Packing round a 24 mm valve stem has to be pressed down evenly and tightened again as it wears. Heights are from the top of the new packing: the box is 34 mm in bore and its mouth is at 11 mm. Two M10 bolts stand 40 mm either side of the stem and end at 55 mm; their nuts are 8.4 mm high. The packing may settle by 11 mm in service, and needs about 10 MPa, which is 4.6 kN in all. The valve works outdoors on steam lines, and 3,000 are built a year.

One cast-steel piece does the job: a sleeve that presses and a plate with two ears that takes the nuts. It is sand cast with the parting through the ears; then the sleeve is turned and bored.

The sleeve is 22.5 mm long. It spans the 11 mm to the mouth of the box and leaves 11.5 mm of take-up before the ears land. At 33.8 mm outside it is guided by the box with 0.1 mm a side, while the 25.2 mm bore leaves 0.6 mm round the stem. The top of the bore uses up that gap once one ear is about 1.5 mm lower than the other, and the gland can then score the stem, so the nuts are tightened by turns, half a turn at a time.

The plate is 14.5 mm thick. With 2.3 kN on each ear, the two strips beside the bore bend at about 80 MPa, even without help from the sleeve. The ear holes are 11 mm, and the nuts keep 9.6 mm of spare thread above them.

The model, in CadQuery:

```python
"""Gland. Z = 0 is the underside of the ears, 22.5 mm above the top of the new packing."""

import math
import cadquery as cq

EDGE = 0.5
SWING_X = 40
EAR_R, GLAND_R, GLAND_T, EAR_HOLE = 13.5, 25, 14.5, 11
SLEEVE_D, SLEEVE_L, GLAND_BORE = 33.8, 22.5, 25.2


def gland_plate():
    """The plate with its two ears, drafted both ways from its middle."""
    lean = math.asin((GLAND_R - EAR_R) / SWING_X)
    # where the straight flanks touch the ear and the middle round
    ear_x, ear_y = SWING_X + EAR_R * math.sin(lean), EAR_R * math.cos(lean)
    mid_x, mid_y = GLAND_R * math.sin(lean), GLAND_R * math.cos(lean)
    return (
        cq.Workplane("XY", origin=(0, 0, GLAND_T / 2))
        .moveTo(ear_x, -ear_y)
        .threePointArc((SWING_X + EAR_R, 0), (ear_x, ear_y))
        .lineTo(mid_x, mid_y)
        .threePointArc((0, GLAND_R), (-mid_x, mid_y))
        .lineTo(-ear_x, ear_y)
        .threePointArc((-SWING_X - EAR_R, 0), (-ear_x, -ear_y))
        .lineTo(-mid_x, -mid_y)
        .threePointArc((0, -GLAND_R), (mid_x, -mid_y))
        .close()
        .extrude(GLAND_T / 2, taper=2)
        .mirror("XY", (0, 0, GLAND_T / 2), union=True)
    )


sleeve = cq.Workplane("XY").circle(SLEEVE_D / 2).extrude(-SLEEVE_L)

result = (
    gland_plate()
    .union(sleeve)
    .faces(">Z")
    .workplane(origin=(0, 0, 0))
    .hole(GLAND_BORE)
    .faces("<Z")
    .edges()
    .chamfer(EDGE)
    .faces(">Z")
    .workplane(origin=(0, 0, 0))
    .pushPoints([(SWING_X, 0), (-SWING_X, 0)])
    .hole(EAR_HOLE)
)
```
